When a robot's swing axis runs away, a 16 mm steel pin in a 30 mm soft sleeve, circling at 170 mm radius with its tip 297 mm above the floor, must meet a fixed stop 1.5° past 170° on either side, and strikes it with up to 16 kN. The stop sits on a flat of the aluminium deck, 147 mm from the axis, where there are M8 threads 18 mm to each side of the middle and 8 mm dowel holes 30 mm to each side, all 282 mm above the floor. At the axis's zero an 8 mm setting pin also drops into the stop from above at 170 mm radius, out of a guide that ends at 307 mm; 200 stops are needed a year.

The angle gives the nose its width. Contact at 171.5° leaves 8.5° to the middle, and 170 × sin 8.5° = 25 mm, less the sleeve's 15, is 10 mm each side. So the nose is 20 mm wide. It rises to 305 mm, which catches 8 mm of the pin and stays 2 mm under the setting pin's guide.

The foot is 76 mm wide to reach the dowels, but stops at 295 mm, so the pin passes 2 mm above it. Each dowel takes 8 kN of the blow and about 6 kN from its twist, together 10 kN or 200 MPa in shear, which a hardened pin bears.

I mill it in one piece from C45. At the nose's root the blow bends a 26 × 20 mm section with 16 kN × 9 mm, about 83 MPa, and twists it with about 160, so the pin gives way first. The setting hole is reamed 8 mm deep, and the block is painted.

The model, in CadQuery:

```python
"""Stop block. Its nose meets only the tip of the circling pin, 1.5 degrees past each end of the swing axis's range, and its wide foot lies under the pin's way.
The dowels take the blow's shear and twist; 16 kN pull the nearer screw with 6.5 kN."""

import math
import cadquery as cq

CLEAR = {3: 3.4, 4: 4.5, 5: 5.5, 6: 6.6, 8: 9}

STOP_SEAT, STOP_FOOT, STOP_END, STOP_WIDTH, STOP_SPAN = 147, 161, 189, 20, (269, 305)
STOP_FOOT_HALF = 38
STOP_FOOT_TOP = 295
STOP_SCREWS, STOP_DOWELS = [[(-y, 0), (y, 0)] for y in (18, 30)]
STOP_DOWEL = 8
DOWEL_GRIP = 0.03  # the block is reamed undersize, and keeps its dowels
LUG_EYE, MASTER_PIN = 170, 8  # at the axis's zero the setting pin drops out of its guide into the block


def reamed_blind(d, depth):
    """H7; a blind one ends in the hole that is drilled first."""
    core, drilled = round(d - 0.2, 1) / 2, depth + 2
    return (
        cq.Workplane("XZ")
        .polyline(
            [
                (0, 0),
                (d / 2, 0),
                (d / 2, -depth),
                (core, -depth),
                (core, -drilled),
                (0, -drilled - core * math.tan(math.radians(20))),
            ]
        )
        .close()
        .revolve(360, (0, 0, 0), (0, 1, 0))
    )


def stop_block_bar(start, end, half, top):
    return (
        cq.Workplane("YZ", origin=(start, 0, (STOP_SPAN[0] + top) / 2))
        .rect(2 * half, top - STOP_SPAN[0])
        .extrude(end - start)
        .edges("|X")
        .fillet(3)
    )


foot = (
    stop_block_bar(STOP_SEAT, STOP_FOOT, STOP_FOOT_HALF, STOP_FOOT_TOP)
    .faces("<X")
    .workplane(origin=(STOP_SEAT, 0, (STOP_SPAN[0] + STOP_FOOT_TOP) / 2))
    # screw holes
    .pushPoints(STOP_SCREWS)
    .hole(CLEAR[8])
    # dowel holes
    .pushPoints(STOP_DOWELS)
    .hole(STOP_DOWEL - DOWEL_GRIP)
)
nose = stop_block_bar(STOP_FOOT, STOP_END, STOP_WIDTH / 2, STOP_SPAN[1])
mastering_hole = reamed_blind(MASTER_PIN, 8).translate((LUG_EYE, 0, STOP_SPAN[1]))

result = foot.union(nose).cut(mastering_hole)
```
